Two inductive switches, M8x1 and 30 mm long, tell an etcher when its moving electrode plate has reached either end of its 50 mm travel, and a holder must keep them in place on the chamber's top, which also carries the plate's drive and swings open with it. The datum is the midpoint between two M4 threads in that top, 12 mm apart across the switches' direction: the plate's upright edge, 20 mm thick, passes 14 mm from it, the switches look back at this edge from 15 mm, and their axes lie 50 and 120 mm above the top. The notch in the plate leaves 16 mm free to one side of the datum line, a chain runs 19 mm to the other side, the plate's underside comes down to 50 mm, and 60 holders a year are wanted.

What matters here is a steady 1 mm between the switches and the plate's edge, at two heights. One angle of sheet holds both switches, so they share one reference, and it rides on the same chamber top as the plate's drive. Opening the chamber therefore changes nothing.

It is cut by laser from 4 mm 5052 and folded once. This alloy takes the bend, and 4 mm gives the M8x1 switches four turns of thread in the wall itself. One thin nut then locks each switch after its distance is set.

The foot is 33 mm long and lies under the plate's lowest position, with two 4.5 mm holes for the M4 screws. The wall is 130 mm high, 10 mm more than the upper switch's axis. It stands 7 mm behind the plate's edge, inside the notch. With a width of 26 mm it keeps 3 mm from the notch's side and about 6 mm from the chain.

The part in OpenSCAD (millimetres):

```openscad
// Limit bracket. The origin is on the chamber's axis, at its underside;
// the datum midway between the two M4 threads lies at x = 35, y = 150, z = 210.

$fn = 96;

CLEAR_4 = 4.5;
UPPER_TOP = 210;
GAP_OPEN = 58;
GAP_LEAST = 8;
GAP_PLATE_Z = 310;
GAP_PLATE_T = 20;
SWITCH_PORT_D = 8;
LIMIT_X = 60;
LIMIT_Y = 150;
LIMIT_T = 4;  // the inside bend radius is one thickness
LIMIT_Z = [GAP_PLATE_Z - GAP_OPEN + GAP_LEAST, GAP_PLATE_Z + GAP_PLATE_T];
LIMIT_SCREWS = [for (y = [-6, 6]) [LIMIT_X - 25, LIMIT_Y + y]];
LIMIT_LENGTH = 33;
LIMIT_WIDTH = 26;
eps = 0.01;

function arc(centre, r, from, to, steps = 24) =
    [for (i = [0 : steps])
        let (a = from + (to - from) * i / steps)
        centre + r * [cos(a), sin(a)]];

// Bent sheet in x and z: a foot along x and an upright at its end.
module folded(x, z, length, top, t) {
    bend = [x - 2 * t, z + 2 * t];
    polygon(concat(
        [[x - length, z]],
        arc(bend, 2 * t, -90, 0),
        [[x, top], [x - t, top]],
        arc(bend, t, 0, -90),
        [[x - length, z + t]]
    ));
}

difference() {
    translate([0, LIMIT_Y + LIMIT_WIDTH / 2, 0])
        rotate([90, 0, 0])
            linear_extrude(height = LIMIT_WIDTH)
                folded(LIMIT_X, UPPER_TOP, LIMIT_LENGTH, LIMIT_Z[1] + 10, LIMIT_T);

    for (p = LIMIT_SCREWS)
        translate([p[0], p[1], UPPER_TOP - eps])
            cylinder(d = CLEAR_4, h = LIMIT_T + 2 * eps);

    for (z = LIMIT_Z)
        translate([LIMIT_X - LIMIT_T - eps, LIMIT_Y, z])
            rotate([0, 90, 0])
                cylinder(d = SWITCH_PORT_D, h = LIMIT_T + 2 * eps);
}
```
